One part carries a switch's snap mechanism and sets where it stops. Take y backward and z upward from the rotor's axis, and x from the box's middle.

It stands between the rotor's crank, which ends at x = 83, and the snap disc, which starts at x = 88.5. It holds a 6 mm axle on the axis and a 6 mm pin 104 mm below. A spring pushes these apart with up to 153 N (36 mm × 4.24 N/mm), in the plane x = 103.5.

Two 8 mm pins pass through it and must be stopped at both ends of their arcs. Angles run from upright toward the back:
- disc's pin: radius 28 mm, 240° to 112°
- rotor's pin: radius 48 mm, −87° to −137°

Behind is a flat pan at y = 42, with M5 threads at x = 100, z = −28 and −90. The handle adds 98 N (110 N × 110 / 123.5) forward or backward at z = 38. Build rate: 2,000 a year.

Both stops and both pivots depend on each other's positions, so I cut them all in one flat plate with the laser. It is 2.5 mm S235, with one bend for the foot, then zinc plated. The plate lies at x = 85 to 87.5, which leaves 2 mm to the crank and 1 mm to the disc.

The curved slots are 9.6 mm wide. The 8 mm pins have 0.8 mm on each side, so they should touch only at the ends, where they stop. The foot's strip starts at y = 33, because the disc pin's slot reaches back to y = 30.5. At 112° that pin reaches y = 28 × sin 112° + 4 = 29.96, so a strip from y = 30 would leave it 0.04 mm, and it could rub there before it stops. The pivot holes are 6.1 mm.

The spring acts 17.25 mm from the plate's middle and bends it with 153 × 17.25 = 2,640 Nmm. Across the slots about 38 mm of metal remains, so the stress is about 67 MPa without any help from the foot.

The foot is 108 mm long and turns right, toward the screw points. The front edge lies at y = −61, leaving 8 mm of metal outside the rotor pin's slot.

The model, in OpenSCAD:

```openscad
// Mechanism frame, about the rotor's axis: x to the back, y up, and z to the right
// from the plate's left face, which is the brief's x = 85.

$fn = 180;
eps = 0.01;

PLATE = 2.5;
M5_CLEAR = 5.5;
PIN_D = 8;
PAN_Y = 120;
ROTOR_Y = 78;
ROTOR_Z = 198;
ROTOR_SWING = 48;
BREAK_RUN = 20;  // the disc flies this far past dead centre before it takes the rotor along
MAKE_RUN = 12;
PAST_CENTRE = ROTOR_SWING + MAKE_RUN;  // of the disc at ON
DISC_SWING = PAST_CENTRE + BREAK_RUN + ROTOR_SWING;
FRAME_X = 85;
FRAME_SCREWS = [[100, 108], [100, 170]];
CRANK_R = 28;
ABUTMENT = 104;
CATCH_PIN = [48, -88];
SLOT_PLAY = 1.6;
AXIS = PAN_Y - ROTOR_Y;
CRANK_ON = 180 + PAST_CENTRE;

low = -116;
top = -8;

function unit(v) = v / norm(v);

function arc(r, from, to, centre = [0, 0]) =
    let (n = ceil(abs(to - from) / 360 * $fn))
    [for (i = [0:n])
        let (a = from + (to - from) * i / n)
        centre + r * [cos(a), sin(a)]];

// The arc that rounds corner p between its neighbours a and b.
function rounded(a, p, b) =
    let (
        r = p[2],
        corner = [p[0], p[1]],
        u = unit([a[0], a[1]] - corner),
        v = unit([b[0], b[1]] - corner),
        half = acos(u * v) / 2,
        turn = sign(cross(v, u)),
        centre = corner + unit(u + v) * r / sin(half),
        first = corner + u * r / tan(half) - centre,
        from = atan2(first[1], first[0])
    )
    arc(r, from, from + turn * (180 - 2 * half), centre);

// A polygon; a third number rounds that corner.
module outline(corners) {
    n = len(corners);
    polygon([
        for (i = [0:n - 1])
            let (p = corners[i])
            each len(p) == 3
                ? rounded(corners[(i + n - 1) % n], p, corners[(i + 1) % n])
                : [p]
    ]);
}

// The section of a sheet bent up at its outer face x, with the inner radius t.
module bent(t, start, x, height) {
    centre = [x - 2 * t, 2 * t];
    polygon(concat(
        [[start, 0]],
        arc(2 * t, -90, 0, centre),
        [[x, height], [x - t, height]],
        arc(t, 0, -90, centre),
        [[start, t]]
    ));
}

// A curved slot whose ends stop a pin; the start angle runs from upright toward the back.
module pin_slot(radius, start, swing) {
    short = (SLOT_PLAY - 0.05) / 2 / radius * 180 / PI;
    r = (PIN_D + SLOT_PLAY) / 2;
    from = 90 - start + short;
    to = 90 - start + swing - short;
    polygon(concat(
        arc(radius + r, from, to),
        arc(r, to, to + 180, radius * [cos(to), sin(to)]),
        arc(radius - r, to, from),
        arc(r, from + 180, from + 360, radius * [cos(from), sin(from)])
    ));
}

module frame() {
    difference() {
        union() {
            translate([0, top, 0])
                rotate([90, 0, 0])
                    linear_extrude(top - low)
                        bent(PLATE, 33, AXIS, 24);  // it starts behind the disc pin's slot
            linear_extrude(PLATE)
                difference() {
                    outline([
                        [36, low], [36, top], [30, 5, 8], [10, 13, 8],
                        [-61, 13, 8], [-61, -25, 20], [-32, -54, 20], [-12, low, 6]
                    ]);
                    pin_slot(CRANK_R, CRANK_ON, DISC_SWING);
                    pin_slot(CATCH_PIN[0], CATCH_PIN[1] + 1, ROTOR_SWING + 2);
                    for (y = [0, -ABUTMENT])
                        translate([0, y]) circle(d = 6.1);
                }
        }
        for (screw = FRAME_SCREWS)
            translate([AXIS - PLATE - eps, screw[1] - ROTOR_Z, screw[0] - FRAME_X])
                rotate([0, 90, 0])
                    cylinder(d = M5_CLEAR, h = PLATE + 2 * eps);
    }
}

frame();
```
